A glass spice jar needs a lid that pushes straight in and pulls straight out. All heights are from the jar's rim.

The jar is 51 mm across outside, with a 47 mm bore, ±0.3 mm, and a rounded rim. A soft ring does the sealing: 40.4 mm inside when free, 6.3 mm high, with a band 2.1 mm thick. It wants 0.6 mm of stretch across and about 0.3 mm of pinch in height, with its top at rim level. It lets the lid shift sideways by up to 0.55 mm, and the lid's body must never rub the bore.

Other jars and walls leave a clear radius of 27 mm round the axis, and 15 mm above the rim. People lift the filled jar, 2 N, by its lid, and a tight one may take a 60 N pull. The lid is wiped, not washed, and should match a wooden tray. We need 160,000 a year.

Bamboo matches the tray, but it moves with damp, so the ring alone may touch the bore. The plug is 45 mm across: 1 mm clear a side, and 0.85 mm in the smallest mouth. Seasonal growth of about 0.1 mm a side fits within that.

The ring's groove lies directly under the cap. Its floor is 41 mm across, which stretches the ring by 0.6 mm, and its 6 mm width pinches 0.15 mm at each shoulder. Below it, 3 mm of plug holds the ring in. A 60 N pull shears that shoulder at 60 / (π × 41 × 3) = 0.16 MPa.

The plug is 9 mm long, with a 0.8 mm chamfer to find the mouth. The cap, 52 mm across and 5 mm thick, lands on the rim as the stop and overhangs the glass by 0.5 mm. Its top edge is rounded to 1 mm.

A disc is routed from board with the grain across its face; plug and groove are then turned.

The model, in OpenSCAD:

```openscad
// Round lid.

$fn = 96;

EASE = 1; // radius on the edges that a hand meets
ROUND_D = 51;
GLASS = 2;
CAP = 5;
CAP_INSET = -0.5;
CAP_CHAMFER = 0.5;
PLUG = 9;
PLUG_INSET = GLASS + 1;
PLUG_CHAMFER = 0.8;
SEAT = 6; // width of the seal's groove, right under the cap
SEAT_INSET = PLUG_INSET + 2;

cap_r = ROUND_D / 2 - CAP_INSET;
plug_r = ROUND_D / 2 - PLUG_INSET;
seat_r = ROUND_D / 2 - SEAT_INSET;

module profile() {
    polygon(concat(
        // plug
        [
            [0, -PLUG],
            [plug_r - PLUG_CHAMFER, -PLUG],
            [plug_r, -PLUG + PLUG_CHAMFER],
            [plug_r, -SEAT]
        ],
        // groove
        [
            [seat_r, -SEAT],
            [seat_r, 0]
        ],
        // cap
        [
            [cap_r - CAP_CHAMFER, 0],
            [cap_r, CAP_CHAMFER]
        ],
        [
            for (a = [0 : 360 / $fn : 90])
                [cap_r - EASE + EASE * cos(a), CAP - EASE + EASE * sin(a)]
        ],
        [[0, CAP]]
    ));
}

rotate_extrude() profile();
```
